A sheet-steel hand wheel turns on this ring, which is its only bearing and keeps it on its bracket. Datum: the bracket's front face, on the wheel's axis.
- Bracket: steel, 3.04 mm thick, with a 15.8 mm hole. The ring is fixed there for good and must not stand out more than 3 mm behind.
- In front of the bracket come a loose thrust washer, 1.21 mm thick and 44 across with a 33.2 bore, then the wheel, 1.9 thick with a 33 mm bore.
- The wheel needs about 0.35 mm of end play.
- The wheel's slots begin 25 mm from the axis and must stay open.
- Loads: 50 N across the axis. A 50 N backward push on the handle, 41 mm out, levers the opposite side of the wheel forward with about 21 N.
- 60 turns a minute, greased, on view indoors. One needed.

Phosphor bronze runs well against steel and is ductile enough to be staked. One turned ring then serves as journal, retainer and fastening.

The journal is 32.9 mm across, 0.1 under the wheel's bore. It is 3.46 mm long: washer, wheel and 0.35 of play. The 50 N load on a 32.9 x 1.9 mm area is only 0.8 MPa. In front, a 2 mm flange of 46 mm diameter keeps the wheel on and ends 2 mm short of the slots.

A 15.6 mm spigot passes through the bracket. It is bored to 13 mm, so its thin tail can be spread into a rim 17.6 mm wide and 0.8 thick. With 21 N pulling at the flange's edge, the rim holds about 50 N; over π x 15.6 x 0.8 = 39 mm² that is little more than 1 MPa. The price is that the bearing cannot be opened again.

The front is dished with rounded edges. It is nickel plated for looks, with the running faces left bare.

The part in CadQuery (millimetres):

```python
"""Wheel ring."""

import cadquery as cq

WHEEL_T = 1.9
THRUST_T = 1.21
WHEEL_PLAY = 0.35
RING_D, RING_T, RING_JOURNAL_D, RING_BORE, RING_SPIGOT_D, RING_RIM_D = 46, 2, 32.9, 13, 15.6, 17.6
RING_JOURNAL_L = THRUST_T + WHEEL_T + WHEEL_PLAY
DISH_D, DISH_FLOOR_D, DISH_FLOOR_T, DISH_BLEND, RING_BLEND = 30, 23, 1.2, 3, 1.5
RIM_T = 0.8
BRACKET_T = 3.04
LEAD = 0.4


def staked_tail(spigot, bore, rim, z, staked):
    """A hollow spigot's end from z: the rim as it is staked over."""
    if staked:
        return [(spigot / 2, z), (rim / 2, z), (rim / 2, z + RIM_T), (bore / 2, z + RIM_T)]
    end = z + round(RIM_T * (rim**2 - bore**2) / (spigot**2 - bore**2), 1)
    return [(spigot / 2, end), (bore / 2, end)]


staked = True

r, back, front = RING_D / 2, -RING_JOURNAL_L, -RING_JOURNAL_L - RING_T
dished = (
    cq.Workplane("XZ")
    .polyline([(RING_BORE / 2, -DISH_FLOOR_T), (DISH_FLOOR_D / 2, -DISH_FLOOR_T), (DISH_D / 2, front), (r, front), (r, back),
               (RING_JOURNAL_D / 2, back), (RING_JOURNAL_D / 2, -LEAD), (RING_JOURNAL_D / 2 - LEAD, 0), (RING_SPIGOT_D / 2, 0),
               *staked_tail(RING_SPIGOT_D, RING_BORE, RING_RIM_D, BRACKET_T, staked)])
    .close()
    .revolve(360, (0, 0, 0), (0, 1, 0))
)
for k, blend in ((0, DISH_BLEND), (-1, RING_BLEND)):  # the front face's inner and outer edge
    dished = dished.faces("<Z").edges(cq.selectors.RadiusNthSelector(k)).fillet(blend)

result = dished
```
